Behind its drive wheels a robotic mower needs a panel that closes the shell, takes bumps in reverse and still lets a hand reach the carrying bar. All figures are from the ground below the middle of the rear axle. The hood rests above it at 185 mm height and offers two screw posts at 105 mm behind the axle, 130 mm to each side. The carrying bar belongs to the chassis; it lies 115 to 131 mm behind the axle, 46 to 60 mm up, and the panel must stand behind it, so that a wall or tree meets the panel first. The chassis reaches 108 mm back and moves some millimetres against the shell. Wheels of 100 mm radius turn beside it from 146 mm outward, and wheel arches cover its side edges. No carrying load passes through it. It faces sun, rain and 9 kg backing up at 0.38 m/s; 15,000 are made yearly.

This panel meets far fewer bumps than the skirt, so a 2.5 mm wall should be enough. It is moulded in ASA because it stays in the sun.

The rear face stands 145 mm behind the axle at its foot, 14 mm beyond the carrying bar, and leans forward to 129 mm at the top. That lean also releases it from the mould. A stone too low for the panel can still reach the bar, which is the price of the room for the hand. The foot ends 76 mm above the ground, and a wide notch in its middle rises to 122 mm, so that a hand can come in over the bar. At the top of the notch the leaning face stands only 139 mm behind the axle, so a tree trunk that comes in the middle meets the panel just 8 mm before the bar.

A flange at 185 mm lies under the hood and takes one screw from below on each side. Its middle is cut away to 114 mm behind the axle, which leaves the chassis room to move when the shell is pushed. Beside the wheels, the panel is cut back on a 114 mm radius, 14 mm clear of the tread.

CAD program (CadQuery, mm):

```python
"""Tail panel."""

import math
import cadquery as cq

SIDES = (-1, 1)  # right, left
CLEAR = 4.6
SHELL_WALL = 2.5
TAIL_RINGS = (
    [(-146, 0, 76), (-144, 100, 76), (-140, 175, 76), (-60, 177, 76), (-60, 0, 76)],
    [(-129, 0, 185), (-125, 100, 185), (-117, 169, 185), (-60, 170, 185), (-60, 0, 185)])
TAIL_FOOT, TAIL_TOP, GRIP_HALF, GRIP_TOP = 76, 185, 66, 122
TAIL_OPENING = [(-50, 140), (-76, 140), (-76, 122), (-96, 118), (-108, 98), (-114, 60)]
HOOD_FEET = [(400, 22, 140), (-105, 130, TAIL_TOP)]
ARCH_RADIUS = 111
AXLE_Z = 100


def both(points):
    return [*points, *((x, -y) for x, y in reversed(points))]


def sunk(rings, wall):
    """The rings of a faceted form, moved in by one wall."""
    net = [[cq.Vector(p) for p in ring] for ring in rings]
    moved = []
    for i, ring in enumerate(net):
        moved.append([])
        for j, point in enumerate(ring):
            bands = [a for a in (i - 1, i) if 0 <= a < len(net) - 1]
            normals = [(net[a + 1][j] - net[a][j]).cross(ring[b] - ring[b + 1]).normalized()
                       for a in bands for b in (j - 1, j) if 0 <= b < len(ring) - 1]
            shift = cq.Vector(0, 0, 0)
            for _ in range(6):
                step = sum((n * (wall - n.dot(shift)) for n in normals), cq.Vector(0, 0, 0))
                shift = shift + step * (1.5 / len(normals))
            moved[-1].append(point + cq.Vector(shift.x, shift.y if point.y else 0, shift.z))
    return moved


def carried(ring, toward, z):
    """The ring carried along its rulings to a height."""
    return [p + (q - p) * ((z - p.z) / (q.z - p.z)) for p, q in zip(ring, toward)]


def spacing(points):
    steps = [0.0]
    for p, q in zip(points, points[1:]):
        steps.append(steps[-1] + (q - p).Length ** 0.8)
    return steps


def faceted(rings, corners, wall, low, high):
    """A symmetric solid, ruled from ring to ring between two heights, with upright creases at the corners."""
    net = sunk(rings, wall)
    net = [carried(net[0], net[1], low), *net[1:-1], carried(net[-1], net[-2], high)]
    count = 2 * len(rings[0]) - 2

    def whole(ring):
        return [*ring, *(cq.Vector(p.x, -p.y, p.z) for p in ring[-2:0:-1])] * 2

    cuts = sorted([*corners, *(count - c for c in corners)])
    runs = [(a, b + 1) for a, b in zip(cuts, [*cuts[1:], cuts[0] + count])]
    guide = whole([cq.Vector(p) for p in rings[1]])
    wires = [
        cq.Wire.assembleEdges([cq.Edge.makeSpline(ring[a:b], parameters=spacing(guide[a:b])) for a, b in runs])
        for ring in map(whole, net)
    ]
    return cq.Workplane(obj=cq.Solid.makeLoft(wires, True))


def tail_form(wall=0.0):
    return faceted(TAIL_RINGS, [2, 3], wall, TAIL_FOOT - 8, TAIL_TOP - wall)


def tail_trim():
    """What lies under the tail's rim, with the opening for the hand."""
    rim = [(-300, 0), (-300, TAIL_FOOT), (-GRIP_HALF - 14, TAIL_FOOT), (-GRIP_HALF, GRIP_TOP - 8), (-GRIP_HALF + 10, GRIP_TOP)]
    rim += [(-y, z) for y, z in reversed(rim)]
    return cq.Workplane("YZ", origin=(-260, 0, 0)).polyline(rim).close().extrude(320)


def wheel_room(radius, reach=300):
    """The round opening over a wheel, widening toward the ground."""
    def on_arc(degrees, along=0.0):
        """A point on the arc, carried on along the tangent there."""
        c, s = math.cos(math.radians(degrees)), math.sin(math.radians(degrees))
        return radius * c - along * s, AXLE_Z + radius * s + along * c

    return (
        cq.Workplane("XZ")
        .moveTo(*on_arc(3.5))
        .threePointArc(on_arc(87.75), on_arc(172))
        .lineTo(*on_arc(172, 150))
        .lineTo(*on_arc(3.5, -140))
        .close()
        .extrude(reach, both=True)
    )


def make_tail():
    between_wheels = (
        cq.Workplane("XY", origin=(0, 0, -100))
        .polyline(both([(-200, 140), (50, 140)])).close()
        .extrude(400)
    )
    opening = cq.Workplane("XY", origin=(0, 0, 50)).polyline(both(TAIL_OPENING)).close().extrude(150)
    x, y, z = HOOD_FEET[1]
    holes = (
        cq.Workplane("XY", origin=(0, 0, z - 5))
        .pushPoints([(x, s * y) for s in SIDES])
        .circle((CLEAR + 0.4) / 2)
        .extrude(6)
    )
    return (
        tail_form()
        .cut(tail_form(SHELL_WALL))
        .cut(tail_trim())
        .cut(wheel_room(ARCH_RADIUS + 3).cut(between_wheels))
        .cut(opening)
        .cut(holes)
    )


result = make_tail()
```
